One rim design must serve both driven wheels of a toy car, 200,000 pieces a year. All positions are from the tyre's inner face, outward positive, in mm.

- Axle: 1.0 steel, knurled to 1.05, ending at +2.8. The end must stay covered.
- Left side: the rim seats on a gear hub at −0.3. The hub's end is 2.6 across, with a moulding stub round the axle, 1.45 across and up to 0.5 proud.
- Right side: the chassis bearing ends at −0.55, and 0.25 of float is wanted there.
- Tyre: rubber, 4.3 wide, seating on 7.3 at its edges, with a groove for an 8.2 band. The groove starts 0.2 from each face and is at full depth by 0.5.

Expect 0.25 mNm of drive torque and, when a hand presses above it, 20 N on one wheel.

A boss only 0.3 mm long suits both sides: it meets the gear hub on the left and leaves 0.25 mm to the chassis on the right. In its face is a pocket 1.8 mm across and 0.5 mm deep. Without it the gear's stub would hold the rim off its seat.

The blind bore is 0.985 mm for the knurl. After its lead-in and the pocket, 2.3 mm of full bore remains, and 1.0 mm of plastic covers the axle's end.

A solid wheel 4.3 mm thick would sink and cool slowly. I dish it 3.2 mm deep, which leaves a 1.1 mm web and a 3.2 mm hub. Two ribs, 0.6 mm thick, tie hub to rim. The 8.2 mm band locks into the tyre's groove.

ABS in a two-plate injection mould suits all this, since dish and bore draw straight out along the axle.

The model, in CadQuery:

```python
"""Rear rim. z = 0 is the inner face; the dish opens toward +z."""

import math
import cadquery as cq

DRAFT = 0.6  # degrees, on the long faces of the mouldings
SLOPE = math.tan(math.radians(DRAFT))
BLEND_R = 0.3  # inside corners
LEAD_IN = 0.3  # chamfer at the mouth of a bore
WIDTH = 30
REAR_TYRE_W = 4.3
REAR_RIM_D, REAR_DISH_D, REAR_DISH_DEPTH = 7.3, 6.2, 3.2
REAR_HUB_D, REAR_HUB_SUNK, REAR_CAP_D, REAR_CAP_H = 3.2, 0.8, 1.7, 0.3
REAR_BOSS_D, REAR_BOSS_L = 2.8, 0.3
GATE_POCKET_D, GATE_POCKET_DEPTH = 1.8, 0.5  # in the boss, takes the vestige of the gear's ring gate
REAR_RIB_W, REAR_RIB_SUNK = 0.6, 1.3
REAR_BAND_D = 8.2
BAND_INSET = 0.2
BAND_RAMP = 0.3
DISH_DRAFT = 3
REAR_WHEEL_Y = WIDTH / 2 - REAR_TYRE_W
AXLE_D = 1.0
REAR_AXLE_L = 27
AXLE_PRESS_D = AXLE_D - 0.015  # bores of the rims and the gear, into which the knurls bite


def tan(degrees):
    return math.tan(math.radians(degrees))


def section(points):
    """A half section (radius, z), to be revolved about z."""
    return cq.Workplane("XZ").polyline(points).close()


def rear_rim_bore():
    """Half section of the blind bore and of the pocket at its mouth, round which the boss seats on the gear's hub."""
    r, pocket, step, floor = AXLE_PRESS_D / 2, GATE_POCKET_D / 2, GATE_POCKET_DEPTH - REAR_BOSS_L, REAR_AXLE_L / 2 - REAR_WHEEL_Y
    return section([(0, -REAR_BOSS_L), (pocket, -REAR_BOSS_L), (pocket - GATE_POCKET_DEPTH * tan(DISH_DRAFT), step),
                    (r + LEAD_IN, step), (r, step + LEAD_IN), (r, floor), (0, floor)])


def seat(rim_d, band_d, width, share=1):
    """Half section of a tyre's seat, from the inner face outward; share shrinks it to the tyre's free bore."""
    r, band, edge = share * rim_d / 2, share * band_d / 2, BAND_INSET + BAND_RAMP
    return [(r, 0), (r, BAND_INSET), (band, edge), (band - SLOPE * width, width - edge), (r, width - BAND_INSET), (r, width)]


def circles_at(part, z):
    """The round edges at that height, smallest first."""
    return part.edges("%CIRCLE").filter(lambda e: abs(e.Center().z - z) < 0.01).sort(lambda e: e.radius())


w = REAR_TYRE_W
floor, hub_top, lean = w - REAR_DISH_DEPTH, w - REAR_HUB_SUNK, tan(DISH_DRAFT)
rim = section([(0, -REAR_BOSS_L), (REAR_BOSS_D / 2 - 0.1, -REAR_BOSS_L), (REAR_BOSS_D / 2, 0), *seat(REAR_RIM_D, REAR_BAND_D, w),
               (REAR_DISH_D / 2, w), (REAR_DISH_D / 2 - lean * REAR_DISH_DEPTH, floor),
               (REAR_HUB_D / 2 + SLOPE * (hub_top - floor), floor), (REAR_HUB_D / 2, hub_top),
               (REAR_CAP_D / 2, hub_top), (REAR_CAP_D / 2 - 0.1, hub_top + REAR_CAP_H),
               (0, hub_top + REAR_CAP_H)]).revolve(360, (0, 0, 0), (0, 1, 0))
rim = circles_at(rim, floor).fillet(BLEND_R)
rim = circles_at(rim, 0)[0].fillet(BLEND_R / 2)

rib_l, rib_h = (REAR_RIM_D + REAR_DISH_D) / 2, REAR_DISH_DEPTH - REAR_RIB_SUNK
spread = 2 * rib_h * tan(1)  # the rib widens toward the floor of the dish
rib = (
    cq.Workplane("XY", origin=(0, 0, w - REAR_RIB_SUNK))
    .rect(REAR_RIB_W, rib_l)
    .workplane(offset=-rib_h)
    .rect(REAR_RIB_W + spread, rib_l + spread)
    .loft(ruled=True)
)

result = rim.union(rib).cut(rear_rim_bore().revolve(360, (0, 0, 0), (0, 1, 0)))
```
